Above a small quadcopter's cover stands a light dome, and this part carries it. Heights are from the floor, radii from the centre axis.

Below, it presses into a polypropylene collar with a bore of 5.80 mm (+0, -0.08), from z = 27.4 down to 25.0. On top, at z = 35.5, lie a lamp board, 15.8 mm across and 0.8 mm thick with a 1.4 mm key slot at the front, and a glued polycarbonate dome, 20.6 mm outside and 18.4 mm inside. The board's lead, with a plug of 2.9 x 1.1 mm, must pass down through the part.

It also supports the middle of a guard that lifts off upward: an inner edge at radius 10.55, underside z = 34.75, on four diagonal ribs 2.8 mm wide. Propeller blades sweep in to radius 12.5 and reach up to about z = 32.5.

A child may push the dome's top, z = 46.2, sideways with 5 N. We need 200,000 a year.

The dome is glued on, and glue holds ABS to polycarbonate but not untreated PP, so this is an ABS moulding.

The stem is a tube that widens from 6.6 to 8.4 mm. Its bore, 3.7 mm at its narrowest, passes the plug, which is 3.1 mm across its corners. The spigot is 5.89 mm, 0.05 to 0.21 mm tight over both tolerances. A 6 mm bead below it springs through the collar and keeps the post in when the guard is pulled off.

The push gives 5 N x 18.8 mm = 94 N mm at the shoulder. The spigot's section modulus is 16.6 mm³, so the stress is 5.7 MPa.

A flange 1.2 mm thick carries the dome. A ring on it, 0.8 mm high, centres the dome outside and the board inside, with a key for the board's slot. Four lugs, 2.8 mm wide, reach radius 11.6 under the guard's ribs and stay above the blades.

CAD program (OpenSCAD, mm):

```openscad
// Dome post.

$fn = 96;

POST_WALL = 1.2;  // ABS
FIRM_PRESS = 0.09;
CRUSH = 0.2;  // on a diameter, over ribs and beads
LEAD_IN = 0.3;
CORNERS = [45, 135, 225, 315];
GRILLE_T = 0.75;
HUB_Z = 35.5;
CORNER_RIB_W = 2.8;
CROWN_Z = 27.4;
POST_SPIGOT_D = 5.8;
POST_SPIGOT_L = 2.4;
POST_BEAD_L = 1;  // a ring that springs through the cover's collar
SLIDE_FIT = 0.1;
DOME_R = 10.1;
DOME_WALL = 1;
POST_FOOT_D = 6.6;
POST_HEAD_D = 8.4;
FLANGE_R = DOME_R - DOME_WALL;
SKIRT_R = DOME_R + 0.2;
LUG_R = 11.6;
GATE_FLAT = 0.5;  // at the back of the flange, so that the gate's stub clears the cage
POST_BORE_D = 3.8;  // passes the plug of the dome's lead
BOARD_T = 0.8;
KEY_W = 1.4;
KEY_DEPTH = 0.7;
LAMP_BOARD_R = 7.9;
eps = 0.01;

// The wire passage through the post, and the recess for the lamp board.
module post_room() {
    bore = POST_BORE_D / 2;
    foot = CROWN_Z - POST_SPIGOT_L - POST_BEAD_L;
    rotate_extrude()
        polygon([
            [0, foot - eps], [bore - 0.03, foot - eps], [bore - 0.03, foot],
            [bore, CROWN_Z],
            [POST_HEAD_D / 2 - POST_WALL, HUB_Z],
            [LAMP_BOARD_R + SLIDE_FIT, HUB_Z],
            [LAMP_BOARD_R + SLIDE_FIT, HUB_Z + BOARD_T + eps],
            [0, HUB_Z + BOARD_T + eps]
        ]);
}

spigot = (POST_SPIGOT_D + FIRM_PRESS) / 2;
bead = (POST_SPIGOT_D + CRUSH) / 2;
neck = CROWN_Z - POST_SPIGOT_L;
under = HUB_Z - POST_WALL;

module post_body() {
    rotate_extrude()
        polygon([
            [0, neck - POST_BEAD_L], [bead - LEAD_IN, neck - POST_BEAD_L],
            [bead, neck - LEAD_IN], [spigot, neck],
            [spigot, CROWN_Z], [POST_FOOT_D / 2, CROWN_Z],
            [POST_HEAD_D / 2, under], [SKIRT_R, under],
            [SKIRT_R, HUB_Z], [FLANGE_R - 0.02, HUB_Z],
            [FLANGE_R - 0.02, HUB_Z + BOARD_T], [0, HUB_Z + BOARD_T]
        ]);
}

// lugs that carry the middle of the cage
module lugs() {
    for (a = CORNERS)
        rotate([0, 0, a])
            translate([LUG_R - 3.4, -CORNER_RIB_W / 2, HUB_Z - GRILLE_T - POST_WALL])
                cube([3.4, CORNER_RIB_W, POST_WALL]);
}

// key that clocks the lamp board
module key() {
    w = KEY_W - 0.3;
    translate([-w / 2, -LAMP_BOARD_R + KEY_DEPTH - 0.2 - 1, HUB_Z - eps])
        cube([w, 1, BOARD_T + eps]);
}

union() {
    difference() {
        union() {
            post_body();
            lugs();
        }
        translate([-SKIRT_R, SKIRT_R - GATE_FLAT, under - 1])
            cube([2 * SKIRT_R, GATE_FLAT + 1, POST_WALL + 2]);
        post_room();
    }
    key();
}
```
